Above the suction motor in a robot vacuum's dock lies the bag chamber. One piece must mount the motor's top softly and keep exhaust air from leaking back into the suction side. Depths are below the chamber's underside.

- Motor: flat top at 5 deep, 104 across, with a 36 mm air inlet in its middle
- Chamber floor: air holes within a 50 mm circle; two small slots at radius 40 to 42 also open into the chamber
- Housing round the motor: bore 110 at the top, 0.3 less at 13 deep, screwed up against the chamber without a gasket; exhaust air also surrounds it
- Motor 1.3 kg, 32,000 rpm, peak reaction torque 0.4 N m shared with a lower mount
- Warm air; no hard contact between motor and plastic
- 60,000 a year, fitted by hand

Three leaks have to be stopped: from the exhaust up past the motor's side, from the slots into the motor's inlet, and from the exhaust through the housing's joint into the slots. One EPDM ring with a skirt and two raised lips stops all three.

The skirt reaches 8 mm down round the motor. It is 3.2 thick in a gap of 2.9, so it is squeezed by 0.3 all round, centres the motor and closes the exhaust side. A skirt 0.8 thicker would be too tight to fit by hand: a squeeze of 27%, at a modulus of 2.5 N/mm², presses with 0.67 N/mm² on 2,700 mm² of wall, or 1.8 kN, and even with soapy water (friction 0.2) that takes some 360 N to push in. With its bore of 103.4 the squeeze is 10%, which presses with 0.25 N/mm² on the 2,400 mm² above the foot's chamfer, or 600 N. The skirt is fitted wet with soapy water, so the push is some 120 N, which two hands can give. The chamfer, 1 mm outside the foot, leads it into the housing. A 3 mm web covers the motor's top and leaves a 52 mm opening, wider than the circle of air holes.

Round that opening the first lip stands 1 mm higher than the chamber's underside allows. Screwing up the housing squeezes its 6 mm height and the lower rubber mount by that 1 mm between them, which clamps the motor endwise and seals the air path. The slots end in the space outside this lip, so they pass no air to the motor's inlet. A second lip on the web's top, from radius 49 to 51 and 3 high, level with the first, closes that space toward the housing. Without it the third leak would stay open: the housing's rim meets the chamber plastic on plastic, and a gap of 0.1 all round would be 35 mm² through which exhaust air reaches the slots and the chamber. The lower mount is about as stiff as the two lips together, so it takes half of the 1 mm and each lip is squeezed by some 0.5.

All surfaces are turned shapes without undercuts.

The model, in FreeCAD:

```python
"""Upper motor cup, about the motor's axis. Heights are above the floor that the dock stands on; the chamber's underside is at z = 166."""

import FreeCAD as App
import Part
from FreeCAD import Vector

LINER = 3.5
CHAMBER_Z = (166, 306)
POT_Z = (56, 120)
POT_R = (40, 55)
MOTOR_Z = (POT_Z[0] + LINER + 3, 69, 125, CHAMBER_Z[0] - 5)  # the dock motor's tail, body, fan shroud and top


def section_rz(profile):
    """A face in the plane through the z axis, from corners (r, z)."""
    points = [Vector(r, 0, z) for r, z in profile]
    return Part.Face(Part.makePolygon(points + points[:1]))


top = CHAMBER_Z[0]
# The skirt's foot is chamfered to enter the housing; the two lips stand inside and outside the chamber's slots
cup = section_rz([(26, MOTOR_Z[3]), (51.7, MOTOR_Z[3]), (51.7, MOTOR_Z[3] - 8), (POT_R[1] - 1.1, MOTOR_Z[3] - 8),
                  (POT_R[1] - 0.1, MOTOR_Z[3] - 7), (POT_R[1], top - 2), (51, top - 2), (51, top + 1), (49, top + 1), (49, top - 2),
                  (32, top - 2), (31, top + 1), (26, top + 1)]).revolve(Vector(0, 0, 0), Vector(0, 0, 1), 360)

result = cup
Part.show(result)
```
